Coolant and grinding dust must stay out where a gripper's jaw leaves its body (IP65), and grease must stay in. Datum: mid-plane of the body's groove, on the jaw's axis, outward positive, mm.
- Jaw: polished steel, 27.955x27.935 with 9 mm corners, sliding 10.2.
- Groove: 3.2 wide, 33.2 square outside with 11.6 corners.
- Mouth outside the groove: 32 square with 11 corners, ending 3.6 to 4.5 out.
- The jaw's inner end is larger at its corners, so the seal goes in from outside with the jaw in place, and must come out the same way.
- Inside pressure: 0 to 0.5 bar of sealing air.
- Drag must be low: without air, a spring leaves only about 80 N, after friction in the drive, to move the jaw.
- 1,600 a year.

Low drag and fitting from outside both call for a soft, one-piece ring, so it is nitrile, pressed in a two-plate mould. Nitrile stands oil and grease.

The section is a U with its lips pointing inward, so sealing air spreads them. A hollow 2 mm deep keeps them thin, and the jaw bends the inner lip by only about 0.33 mm. The outer lip presses on the groove's floor by 0.35.

The bead is 2.6 wide in the 3.2 groove and snaps behind the 0.6 mm shoulder where the mouth narrows. Its outer back corner has a 0.5 radius.

A wiper, 1.4 thick at its root, reaches 3.7 outward, about to the end of the mouth, and scrapes the jaw with 0.13 mm of interference. Between wiper and lip the bore is relieved, so the ring touches the jaw only at those two edges.

CAD program (build123d, mm):

```python
"""Jaw seal. As moulded. Origin: the middle of its groove; the lips point to -Z, and the wiper to +Z."""

import math
from build123d import *

GUIDE_W, GUIDE_H = 28, 28
JAW_R = 9
MOUTH_GAP = 2
SEAL_GROOVE_GAP = 2.6
SEAL_BEAD_W, SEAL_RELIEF, SEAL_BACK_R = 2.6, 0.4, 0.5
LIP_BEND, WIPER_BEND, CREST_Z = 0.35, 0.15, -0.7  # thin lips drag little, so that the spring alone opens the jaws
CUP_AT, CUP_W, CUP_FLOOR_W, CUP_DEEP = 1.15, 0.9, 0.5, 2  # the hollow between the lips
WIPER_L, WIPER_T, WIPER_R = 3.7, 1.8, 1.3


def nose_section(gap=0):
    """The outline that the jaw seal follows, gap outside the guide's flats."""
    with BuildSketch() as section:
        RectangleRounded(GUIDE_W + 2 * gap, GUIDE_H + 2 * gap, JAW_R + gap)
    return section.sketch


def across(width):
    """The plane of a seal's section: its x points outward from the path, its y along Z."""
    return Plane.YZ.shift_origin((0, width / 2, 0))


half = SEAL_BEAD_W / 2
with BuildPart() as seal:
    with BuildSketch(across(GUIDE_H)) as section:
        Polygon(
            (-LIP_BEND, CREST_Z), (SEAL_RELIEF / 2, -half), (MOUTH_GAP, -half), (SEAL_GROOVE_GAP + LIP_BEND, CREST_Z), (SEAL_GROOVE_GAP, half),
            (WIPER_T, half), (WIPER_T, WIPER_L), (-WIPER_BEND, WIPER_L), (SEAL_RELIEF, half), align=None,
        )
        fillet(section.vertices().sort_by_distance((SEAL_GROOVE_GAP, half))[0], SEAL_BACK_R)
        fillet(section.vertices().sort_by_distance((WIPER_T, WIPER_L))[0], WIPER_R)
        with Locations((CUP_AT, -half)):
            Trapezoid(CUP_W, CUP_DEEP, math.degrees(math.atan2(2 * CUP_DEEP, CUP_W - CUP_FLOOR_W)), align=(Align.CENTER, Align.MIN), mode=Mode.SUBTRACT)
        fillet(section.vertices().sort_by_distance((CUP_AT, CUP_DEEP - half))[:2], CUP_FLOOR_W / 2)
    sweep(path=nose_section().wire())

result = seal.part
```
